Rear shell of an indoor blind motor; 100,000 a year. Datum: centre line X, bottom face Y, back face Z forward (mm).

- Gear case: seat Z 13.1; 3 mm screws from behind at X ±9.5, Y 113 and 148; pilot 14.6 across at Y 140, its 13 mm nose entering the shell. Chain pull 117 N.
- Chain wheel: 29 across, Z 1.8–10.8, axis Y 140, fitted from behind. Beads up to 6 leave upward at X ±11.5.
- Wheel cover: 1.5 thick, closes the wheel's pocket from behind, flush with the back. Its catches spring through the pocket's floor: two at X ±9.5, 9 wide, Y 105.7–107.1; two at X ±7 to ±8.8, Y 153.3–157.5.
- Wall hooks: 33 long, X ±14.8 to ±19, Z 2–3.8; they enter from behind, then slide upward.
- Pawl: 11 × 2.2, through the back at Y 81; its body inside is 6.4 along Y.
- Release tab: 9 wide, Z 1.7–6.3, through the bottom. Its rod runs up to the pawl; the rod's spring, 4 across, bears on the shell at Y 59.
- Latch cap: over rod and pawl, seat Z 10; 2.2 × 8 screws at (±9, 47) and (0, 90).
- Board: back at Z 27.9; holes (±15.2, 45), (15.2, 21), (−15.2, 12).
- Bottom: plug grip 10 across at X 7, Z 36; switch lever at X −4.5, Z 31.7, travel ±2.
- Front cover: meets at Z 37, snaps on.
- Outside: within 50 × 180.

Most of the work here is giving many neighbours a seat in one shell that still leaves its mould. ABS, injection moulded, gives a clean visible surface and springy walls for the cover's snaps. Walls are 1.6, with 0.6° of draft; behind the six side snaps, where steel from the back forms the ledges, they thin to 1.0 at the back edge.

The outline is 42 × 160. The wheel pocket is 11.5 deep, 0.7 past the wheel, and its floor takes the gear case's pilot and four countersunk screws.

Below the pocket, two channels 4.6 deep receive the wall hooks. Lips 1.8 thick start at Y 55, so the hooks enter beneath them and slide behind. Openings in the channel floor let the mould form the lips' undersides.

The three bottom openings share one direction and so need one slide. The board rests on four posts, each tied to the side wall by a rib: two take screws and two are pegs. The two screw posts, 4.9 across at Z 6.2, reach 0.2 past the side of the release rod's trough. Ended there, they would overhang it and catch in the mould, so each runs on down the trough's side to its floor at Z 1.6. The channels are cut after the posts, which keeps the wall hooks' way clear. Guides on both sides of the pawl's slot support it against the chain's pull.

The model, in build123d:

```python
"""Housing."""

from math import radians, tan
from build123d import *

WIDTH = 42
HEIGHT = 160
CORNER = 8
SEAM = 37
WALL = 1.6
RIM = 1.45
DRAFT = 0.6  # degrees
SLOPE = tan(radians(DRAFT))
PLAY = 0.2  # between mouldings that slide
RIB = 1.2
RIM_IN = SEAM * SLOPE + RIM  # from the outline at the seam to the inside of the back rim
PEG_D = 2
HOOK_W = 8
HOOK_GAP = 0.1
BARB = 0.5
CATCH_PAD = 0.15
COVER_ARM = 1.7
LATCH_PLAY = 0.15  # behind a barb that has sprung in
COVER_WINDOW = 1.8
HOOK_YS = (30, 60, 96)
COVER_HOOKS = [Location((s * (WIDTH / 2 - WALL), y, SEAM), 90 - 90 * s) for s in (-1, 1) for y in HOOK_YS] + [Location((0, HEIGHT - WALL, SEAM), 90)]
AXLE_Y = 140
POCKET_Y, POCKET_Z = 105.5, 11.5
FLOOR_IN = POCKET_Z + WALL
LID_T = 1.5
CHAIN_Z = 6.3
SLOT_OUT = 15.6
SLOT_W = 6.6
REST_YS = (111, 148)
FOOT_X, FOOT_W = 9.5, 9  # the wheel cover's lower catches
EAR_X = 8.7
EAR_Y = 155.4
EAR_W = 4.2
PLATE_X, LIP_X, LIP_Y, LIP_T, CHANNEL_Z = 14.5, 17, 55, 1.8, 4.6
CHANNEL_END = POCKET_Y - WALL
ENTRY, ENTRY_L = 0.8, 3.5  # ramps on the lips draw the unit in, even while it stands off on its pawl
PAWL_Y = 81
PAWL_W = 11
PAWL_T = 2.2
PAWL_BODY = 6.4
GUIDE_PLAY = 0.1
ROD_W = 9
ROD_T = 2.5
ROD_Z = WALL + 0.1
TAB_T = 4.6
TAB_STOP = 2
SPRING_D = 4
ROD_SPRING_Y, ROD_SPRING_L, LUG_T = 44, 15, 2
CAP_Z = 10
CAP_SCREWS = [(-9, 47), (9, 47), (0, 90)]
BOSS_D = 4.4
PILOT_D = 1.75
PILOT_L = 7.4
AXLE = Vector(0, AXLE_Y)
MOUNTS = [(x, y) for x in (-9.5, 9.5) for y in (113, 148)]
MOUNT_SCREW_D = 3
MOUNT_HEAD_D = 5.6
CASE_PILOT_D = 13
BOARD_T = 1.6
SOCKET_X = 7
SOCKET_Z = 36
SOCKET_AXIS = 6.5
SOCKET_HOLE = 10.6
BOARD_TOP = SOCKET_Z - SOCKET_AXIS
BOARD_Z = BOARD_TOP - BOARD_T
BOARD_SCREWS = [(-15.2, 45), (15.2, 21)]
BOARD_PEGS = [(15.2, 45), (-15.2, 12)]
SIDE_X = -4.5
SIDE_MID = 2.2
SIDE_SLOT = (8, 2.8)
LOW = (Align.CENTER, Align.CENTER, Align.MIN)


def level(z):
    return Plane.XY.offset(z)


def outline(inset=0):
    """The column as seen from the front, at the seam."""
    with BuildSketch() as sketch:
        with Locations((0, HEIGHT / 2)):
            RectangleRounded(WIDTH - 2 * inset, HEIGHT - 2 * inset, CORNER - inset)
    return sketch.sketch


def slab(x0, x1, y0, y1, root, tip, draft=DRAFT):
    """A rib, pad or pocket that narrows from its root level to its tip level."""
    with BuildPart() as part:
        with BuildSketch(level(root)):
            with Locations(((x0 + x1) / 2, (y0 + y1) / 2)):
                Rectangle(abs(x1 - x0), abs(y1 - y0))
        extrude(amount=tip - root, taper=draft)
    return part.part


def post(d, root, tip):
    """A round boss or cored hole about Z, d across at its root."""
    with BuildPart() as part:
        with BuildSketch(Plane.XZ):
            Polygon((0, root), (d / 2, root), (d / 2 - abs(tip - root) * SLOPE, tip), (0, tip), align=None)
        revolve(axis=Axis.Z)
    return part.part


def bar(points, plane, length):
    """A section drawn on a plane, pushed out equally to both sides."""
    with BuildPart() as part:
        with BuildSketch(plane):
            Polygon(*points, align=None)
        extrude(amount=length / 2, both=True)
    return part.part


def snap_catch(arm, foot):
    """The ledge on the wall that a hook's barb springs under, on a pad that reaches foot below the seam."""
    half, nose, ledge = HOOK_W / 2 + 0.5, -CATCH_PAD - BARB, LATCH_PLAY - arm
    top = ledge + COVER_ARM - LATCH_PLAY
    with BuildPart() as catch:
        add(bar([(0.4, ledge), (nose, ledge), (nose, ledge + 0.6), (-CATCH_PAD, top), (0.4, top)], Plane.XZ, 2 * half))
        add(slab(-CATCH_PAD - 0.1, 0.4, -half, half, ledge, -foot, -DRAFT))
    return catch.part


def snap_window(width, arm, depth):
    """The way from the back by which the mould forms a ledge's underside"""
    return slab(-CATCH_PAD - width, -CATCH_PAD, -HOOK_W / 2 - 0.5, HOOK_W / 2 + 0.5, LATCH_PLAY - arm, -depth, -DRAFT)


def lip_window(side):
    """The opening in a channel's floor through which the mould forms the lip over it, and the ramp at the lip's lower end."""
    tip, start = LIP_T - ENTRY, LIP_Y + 1.5
    with BuildPart() as window:
        add(slab(side * (PLATE_X - PLAY), side * (LIP_X + 0.3), LIP_Y - 0.5, CHANNEL_END + 0.1, CHANNEL_Z + WALL, tip))
        add(bar([(start, tip), (start + ENTRY_L, LIP_T), (HEIGHT, LIP_T), (HEIGHT, tip)], Plane.YZ, WIDTH), mode=Mode.SUBTRACT)
    return window.part


def tab_hole(reach):
    half, top = ROD_W / 2 + PLAY, ROD_Z + TAB_T + PLAY
    return bar([(-half, WALL), (half, WALL), (half, top), (-half, top)], Plane.XZ, reach)


def switch_slot(reach):
    with BuildPart() as slot:
        with BuildSketch(Plane.XZ):
            with Locations((SIDE_X, BOARD_TOP + SIDE_MID)):
                RectangleRounded(*SIDE_SLOT, 0.8)
        extrude(amount=reach / 2, both=True)
    return slot.part


def socket_hole(reach=6):
    with BuildPart() as hole:
        with Locations(Location((SOCKET_X, 0, SOCKET_Z), (90, 0, 0))):
            Cylinder(SOCKET_HOLE / 2, reach)
    return hole.part


def lever_groove():
    """The side switch's lever slides down this groove when the board goes in."""
    return slab(SIDE_X - 1.5, SIDE_X + 1.5, WALL - 0.7, WALL + 1, SEAM, BOARD_TOP + SIDE_MID)


def housing_room():
    """The room inside the housing, with a trough for the release rod."""
    with BuildPart() as room:
        extrude(level(SEAM) * outline(WALL), amount=WALL - SEAM, taper=DRAFT)
        add(slab(-WIDTH, WIDTH, CHANNEL_END, 2 * HEIGHT, 0, FLOOR_IN), mode=Mode.SUBTRACT)
        for side in (-1, 1):
            add(slab(side * (PLATE_X - WALL), side * WIDTH, -WALL, HEIGHT, 0, CHANNEL_Z + WALL), mode=Mode.SUBTRACT)
    return room.part


inner_x, floor = WIDTH / 2 - WALL, CHANNEL_Z + WALL
with BuildPart() as housing:
    extrude(level(SEAM) * outline(), amount=-SEAM, taper=DRAFT)
    fillet(housing.faces().sort_by(Axis.Z)[0].edges(), 0.8)
    add(housing_room(), mode=Mode.SUBTRACT)
    with Locations(BOARD_SCREWS):  # the board's screw posts run down the trough's side to its floor; the channels are cut after them
        add(post(BOSS_D + 0.6, WALL, BOARD_Z))

    with BuildPart(mode=Mode.SUBTRACT):  # wheel pocket and the two channels for the wall hooks
        extrude(outline(RIM_IN), amount=POCKET_Z, taper=DRAFT)
        add(slab(-WIDTH, WIDTH, CHANNEL_END - 0.1, POCKET_Y + 0.1, POCKET_Z, 0), mode=Mode.SUBTRACT)
        add(slab(-WIDTH, WIDTH, -WALL, CHANNEL_END, CHANNEL_Z, POCKET_Z, 0), mode=Mode.SUBTRACT)
        add(slab(-PLATE_X, PLATE_X, -WALL, POCKET_Y - 1, CHANNEL_Z, 0), mode=Mode.SUBTRACT)
    lead = LIP_X - PLATE_X + PLAY
    with BuildSketch():  # lips that the wall hooks slide behind
        Polygon((PLATE_X - PLAY, LIP_Y), (LIP_X, LIP_Y + lead), (LIP_X, POCKET_Y - 1), (PLATE_X - PLAY, POCKET_Y - 1), align=None)
        mirror(about=Plane.YZ)
    extrude(amount=LIP_T)
    add([lip_window(side) for side in (-1, 1)], mode=Mode.SUBTRACT)

    # wheel pocket: chain notch, rests and catch holes for the wheel cover, pilot and screws of the gear case
    add(slab(-SLOT_OUT - 0.1, SLOT_OUT + 0.1, HEIGHT - 4, HEIGHT + 1, 0, CHAIN_Z + SLOT_W / 2), mode=Mode.SUBTRACT)
    add([slab(s * (inner_x - 1.6), s * (inner_x + 0.2), y - RIB / 2, y + RIB / 2, POCKET_Z, LID_T) for s in (-1, 1) for y in REST_YS])
    with BuildSketch(level(POCKET_Z)):
        with Locations([(s * FOOT_X, POCKET_Y + 0.1) for s in (-1, 1)]):
            Rectangle(FOOT_W + 1, RIB + 1, align=(Align.CENTER, Align.MIN))
        with Locations([(s * (EAR_X + HOOK_GAP - 2.3), EAR_Y - 0.5) for s in (-1, 1)]):
            Rectangle(4.6, EAR_W + 1.6)
        with Locations(AXLE):
            Circle(CASE_PILOT_D / 2 + 0.05)
        with Locations(MOUNTS):
            Circle(MOUNT_SCREW_D / 2 + 0.1)
    extrude(amount=WALL, mode=Mode.SUBTRACT)
    with Locations([(x, y, POCKET_Z) for x, y in MOUNTS]):
        Cone(MOUNT_HEAD_D / 2, MOUNT_SCREW_D / 2 + 0.1, (MOUNT_HEAD_D - MOUNT_SCREW_D) / 2 - 0.1, align=LOW, mode=Mode.SUBTRACT)

    # latch: slot and guides of the pawl, guides and spring lug of the rod, bosses for the cap
    with Locations((0, PAWL_Y)):
        Box(PAWL_W + 2 * PLAY, PAWL_T + 2 * GUIDE_PLAY, WALL, align=LOW, mode=Mode.SUBTRACT)
    for s in (-1, 1):
        near = PAWL_Y + s * (PAWL_BODY / 2 + GUIDE_PLAY)
        add(slab(-PAWL_W / 2, PAWL_W / 2, near, near + s * WALL, WALL, CAP_Z))
        add(slab(s * (ROD_W / 2 + PLAY), s * (ROD_W / 2 + PLAY + RIB), ROD_SPRING_Y - 16, ROD_SPRING_Y - 4, WALL, ROD_Z + ROD_T))
    lug = ROD_SPRING_Y + ROD_SPRING_L
    add(slab(-SPRING_D / 2, SPRING_D / 2, lug, lug + LUG_T, WALL, ROD_Z + SPRING_D))
    with Locations(CAP_SCREWS):
        add(post(BOSS_D + 0.2, WALL, CAP_Z))
        add(post(PILOT_D, CAP_Z, CAP_Z - PILOT_L), mode=Mode.SUBTRACT)

    # posts for the board, each tied to the side wall
    add([slab(x, x / abs(x) * (inner_x + 0.3), y - 0.7, y + 0.7, floor, BOARD_Z - 4) for x, y in BOARD_SCREWS + BOARD_PEGS])
    with Locations(BOARD_SCREWS):
        add(post(PILOT_D, BOARD_Z, BOARD_Z - PILOT_L), mode=Mode.SUBTRACT)
    with Locations(BOARD_PEGS):
        add(post(BOSS_D - 0.4, floor, BOARD_Z))
        add(post(PEG_D, BOARD_Z, BOARD_TOP + 0.4))

    # bottom: release tab, side switch, power socket
    add([tab_hole(2 * TAB_STOP + 1), switch_slot(2 * TAB_STOP + 1), socket_hole()], mode=Mode.SUBTRACT)
    add(lever_groove(), mode=Mode.SUBTRACT)
    with Locations(COVER_HOOKS):
        add(snap_catch(COVER_ARM, COVER_ARM + 5))
        add(snap_window(COVER_WINDOW, COVER_ARM, SEAM), mode=Mode.SUBTRACT)

result = housing.part
```
